- Job: upper shell of a quadcopter's motor pod; also holds the motor plate at its height over the controller board.
- Datum: rotor axis, with z = 0 on the arm's axis.
- Lower shell: 53 mm outside, top edge at z = 2; its inner lip, 50.9 mm outside, rises to z = 4.
- Arm boss: 12 mm across, enters from one side at z = 0.
- Controller board: 47 mm across, top face at z = 8.3.
- Motor plate: underside at z = 17; reaches 21.5 mm from the axis and goes in from above.
- Three M2 screws run from the lower shell to the plate, 18.5 mm from the axis, 120 degrees apart, one opposite the arm.
- Motor bell: 43 mm across, spins from z = 24.2 upward.
- Load: 4.8 N of thrust and 0.11 N m. Outdoors, dry.
- 400 a year.

The sleeve has two jobs: a cover, and three spacers in the screws' clamping path. I print it in nylon powder, because ribs and posts inside a closing shoulder would need a complicated mould, and 400 a year don't pay for one.

The wall is 0.8 mm, 53 mm outside to match the lower shell. The shoulder draws in to a mouth of 44.6 mm. That lets the motor plate pass and leaves 0.8 mm round the spinning bell, whose lower edge sits 4.8 mm below the rim at z = 29.

Three posts of 4.6 mm fill the 8.7 mm between board and plate. Each has a 2.4 mm hole and a 1.2 mm rib to the wall. The torque puts only 0.11/0.0185 = 6 N on the three together.

The shell's foot stops at z = 2.2, 0.2 mm above the lower shell, so the screws clamp the posts and not the thin walls. A 12.5 mm round notch clears the arm boss by 0.25 mm.

The model, in FreeCAD:

```python
"""Pod sleeve."""

import FreeCAD as App
import Part
from FreeCAD import Vector
from math import cos, radians, sin, tan

SHELL = 0.8  # wall of the sintered shells
M2_CLEAR = 2.4
POD_D = 53
POD_SEAM = 2
POD_SHOULDER, POD_TOP, POD_MOUTH, POD_GAP = 21, 29, 44.6, 0.2
POD_BOSS_D = 12
POD_SCREW_R = 18.5
POD_POST_D = 4.6
POD_SCREWS = [(POD_SCREW_R * cos(radians(a)), POD_SCREW_R * sin(radians(a))) for a in (0, 120, 240)]
ESC_T = 1
ESC_Z = 7.3
MOUNT_Z = 17


def profile(points):
    """A flat outline through corners (u, v), or (u, v, radius) where a corner is rounded."""
    corners = [Vector(p[0], 0, p[1]) for p in points]
    bends = []
    for i, p in enumerate(points):
        corner = corners[i]
        if len(p) == 2:
            bends.append([corner])
            continue
        radius = p[2]
        back = (corners[i - 1] - corner).normalize()
        ahead = (corners[(i + 1) % len(corners)] - corner).normalize()
        half = back.getAngle(ahead) / 2
        start = corner + back * (radius / tan(half))
        middle = corner + (back + ahead).normalize() * (radius / sin(half) - radius)
        end = corner + ahead * (radius / tan(half))
        bends.append([start, middle, end])
    edges = []
    for i, bend in enumerate(bends):
        edges.append(Part.LineSegment(bends[i - 1][-1], bend[0]).toShape())
        if len(bend) == 3:
            edges.append(Part.Arc(*bend).toShape())
    return Part.Face(Part.Wire(edges))


r, foot, top = POD_D / 2, POD_SEAM + POD_GAP, ESC_Z + ESC_T
sleeve = profile([(r, foot), (r, POD_SHOULDER + 3, 9), (POD_MOUTH / 2 + 1, POD_TOP), (POD_MOUTH / 2, POD_TOP), (POD_MOUTH / 2, POD_TOP - 0.4),
                  (r - SHELL, POD_SHOULDER + 2.7, 9 - SHELL), (r - SHELL, foot)]).revolve(Vector(0, 0, 0), Vector(0, 0, 1), 360)
sleeve = sleeve.cut(Part.makeCylinder(POD_BOSS_D / 2 + 0.25, POD_D, Vector(0, 0, 0), Vector(-1, 0, 0)))

height = MOUNT_Z - top
post = Part.makeCylinder(POD_POST_D / 2, height, Vector(POD_SCREW_R, 0, top))
post = post.fuse(Part.makeBox(r - SHELL / 2 - POD_SCREW_R, 1.2, height, Vector(POD_SCREW_R, -0.6, top)))
post = post.cut(Part.makeCylinder(M2_CLEAR / 2, height, Vector(POD_SCREW_R, 0, top)))
posts = [post.rotated(Vector(0, 0, 0), Vector(0, 0, 1), i * 360 / len(POD_SCREWS)) for i in range(len(POD_SCREWS))]

result = sleeve.multiFuse(posts).removeSplitter()
Part.show(result)
```
